Each side of a drone's camera ball is held by a flat cheek, 24 mm wide and 5 mm thick, and its screws and cable need a cover in rain and dust; one design should fit both sides, 300 a year. From the tilt axis on the cheek's outer face, the cheek ends 18.5 mm ahead and runs on aft; seen from outside either cheek, M2 threads lie 15.9 mm right and 7.4 mm up, and 15.9 mm left and 7.4 mm down. A 27 mm flange with screws stands up to 6 mm out, an M3 screw head 3 mm high sits at 17.5 mm radius on the drone's right cheek only, 30° above straight aft, a cable hole reaches 23 mm aft, and the ball turns 6.5 mm inboard of the face.

I choose a shallow dome 50 mm across, which reaches past the cable hole's far edge. Inside it is 6.5 mm deep at the centre and a little less further out, just over the flange's screws. Outside it is 8 mm high.

A skirt runs 5 mm inboard, level with the cheek's inner face, and hides its front end and edges. It stops 1.5 mm short of the turning ball. Toward the rear the skirt has a gap 24.6 mm wide, where the cheek passes with 0.3 mm each side.

The threads sit alike on both cheeks, and half a turn brings the cap's holes back onto them, so the same cap fits left and right with its gap to the rear. Its screws go through 7 mm bosses that rest on the cheek, with the heads sunk in 4.4 mm counterbores. The wall is about 1.5 mm, and 1.1 mm at its thinnest, where the dome bends down toward the skirt. Sintered PA12 makes dome, skirt and bosses together, without a mould for 300 pieces.

CAD program (FreeCAD, mm):

```python
"""Joint cap. Covers a cheek with its screws and leads; origin on the cheek's outer face, x forward."""

import math
import FreeCAD as App
import Part
from FreeCAD import Vector

CLEAR = {2: 2.4, 2.5: 2.9, 3: 3.4}  # clearance holes, ISO 273 medium
SHELL_PLAY = 0.3
LINK_W = 24
LUG_FACE = 5
CAP_D = 50
CAP_SCREW_R = 17.5
CAP_FLOOR = 4


def block(x, y, z):
    """A box between two values on each axis."""
    return Part.makeBox(x[1] - x[0], y[1] - y[0], z[1] - z[0], Vector(x[0], y[0], z[0]))


def rod(d, start, way, length):
    """A boss, or when cut a hole."""
    return Part.makeCylinder(d / 2, length, Vector(*start), way)


def lathe(points):
    """A half section (radius, z), revolved about Z."""
    corners = [Vector(x, 0, z) for x, z in points]
    face = Part.Face(Part.makePolygon(corners + corners[:1]))
    return face.revolve(Vector(0, 0, 0), Z, 360)


def ring(d, count, start=45):
    return [(d / 2 * math.cos(a), d / 2 * math.sin(a)) for k in range(count) for a in [math.radians(start + 360 * k / count)]]


Z = Vector(0, 0, 1)
CAP_HOLES = ring(2 * CAP_SCREW_R, 2, 25)

r = CAP_D / 2
cap = lathe([(r - 1.4, -LUG_FACE), (r, -LUG_FACE), (r - 1.8, 4), (r - 4.5, 7.2), (10, 8), (0, 8), (0, 6.5), (r - 6.2, 6.2), (r - 3.2, 3.4)])
cap = cap.cut(block((-r - 1, 0), (-LINK_W / 2 - SHELL_PLAY, LINK_W / 2 + SHELL_PLAY), (-LUG_FACE, SHELL_PLAY)))
for x, y in CAP_HOLES:
    cap = cap.fuse(rod(7, (x, y, 0), Z, 6.6)).removeSplitter()
    cap = cap.cut(rod(CLEAR[2], (x, y, 0), Z, CAP_FLOOR))
    cap = cap.cut(rod(4.4, (x, y, CAP_FLOOR), Z, 5))

result = cap.removeSplitter()
Part.show(result)
```
